An infrared distance sensor has to ride above the root of a robot car's sensor arm, looking forward. Its carrier stands on two hexagon posts, 5.5 mm across flats and tapped M3, 45 mm apart across the car. Taking the midpoint between the posts as datum, the sensor's centre is 5 mm behind it. The sensor's base is 29.5 mm wide and 16 mm long; side lugs on its rear half reach 44.5 mm across, 3 mm above the base. It weighs 5 g. Students will sometimes press or lift there by hand, with say 30 N. One piece a year is enough.

The sensor weighs almost nothing, so the hand load sizes the strip. With 30 N in the middle of a 45 mm span, the moment is 338 N mm. A strip 11 mm wide sees about 82 MPa at 1.5 mm thickness. At 1 mm it would see 184 MPa, close to the yield of 5052-H32.

I laser-cut it flat from aluminium sheet, 60 × 11 mm with 1 mm corners, and deburr it. No bend is needed, because the posts already set the height.

Two 3.4 mm holes take M3 screws into the posts. Their heads clear the sensor's body by about 5 mm, and they sit ahead of its lugs.

The sensor is stuck down with double-sided tape on 9.5 mm of its length. Its rear 6.5 mm overhangs, which a 5 g part allows and which saves sheet.

The model, in CadQuery:

```python
"""Sensor shelf. The origin lies level with its underside, 23 mm behind the midpoint between the posts; -x points forward."""

import cadquery as cq

M3_CLEAR = 3.4
ROOT_SCREW_X, ROOT_SCREW_Y = -23, 22.5
SHELF_L, SHELF_W, SHELF_T, SHELF_X = 60, 11, 1.5, -22
ROOT_SCREWS = [(ROOT_SCREW_X, k * ROOT_SCREW_Y) for k in (-1, 0, 1)]

shelf = (
    cq.Workplane("XY")
    .center(SHELF_X, 0)
    .rect(SHELF_W, SHELF_L)
    .extrude(SHELF_T)
    .edges("|Z")
    .fillet(1)
)
screw_holes = (
    cq.Workplane("XY")
    .pushPoints(ROOT_SCREWS[::2])
    .circle(M3_CLEAR / 2)
    .extrude(SHELF_T)
)

result = shelf.cut(screw_holes)
```
